- Closes the gap to the floor behind a robot vacuum's brush roller, so that grit thrown back is not left behind.
- Mounting face: a 45 degree bevel, 2.8 mm long, at the rear edge of the suction opening. Its upper edge is 8.5 mm above the floor, and it slopes down and forward.
- Along the bevel, from the opening's end at 0, a guard bar begins at 38 mm.
- The roller is 41.4 mm in diameter; its axis lies 22 mm ahead of the bevel's upper edge and 20 mm above the floor.
- It must yield to carpet and sills and spring back, for years of dry and damp floors.
- Two per robot, 120,000 a year.

Something flexible has to reach almost to the floor without dragging on it. Lying on the 45 degree bevel, a strip 11.5 mm wide drops 11.5 x 0.707 = 8.1 mm, so its edge hangs about 0.4 mm above a hard floor. Carpet and sills simply fold it.

About 2.8 mm of the width is glued to the bevel and 8.7 mm is free. At 1 mm thick, natural rubber bends easily over that length and recovers well.

The length is 37.2 mm, which leaves 0.3 mm at the opening's end and 0.5 mm at the bar, so the lip is not pinched and does not buckle. The corners have a 0.5 mm radius. A flat rectangle needs no mould: a steel-rule die cuts it from sheet.

The model, in CadQuery:

```python
"""Short lip, lying flat: x runs down the bevel from its upper edge, z is the thickness.

y runs along the bevel from the lip's own end, 0.3 mm inside the opening's end.
OPENING (x0, x1, y0, y1) and BARS (the middles of the 2 mm bars, in y) are measured from the robot's middle.
"""

import cadquery as cq

OPENING, BARS = (-44, -4, -81, 67), (-42, 28)

LIP_W, LIP_T = 11.5, 1
LIP_SPANS = [(OPENING[2] + 0.3, BARS[0] - 1.5), (BARS[0] + 1.5, BARS[1] - 1.5), (BARS[1] + 1.5, OPENING[3] - 0.3)]
LIP_L = LIP_SPANS[0][1] - LIP_SPANS[0][0]

result = (
    cq.Workplane("XY")
    .box(LIP_W, LIP_L, LIP_T, centered=False)
    .edges("|Z")
    .fillet(0.5)
)
```
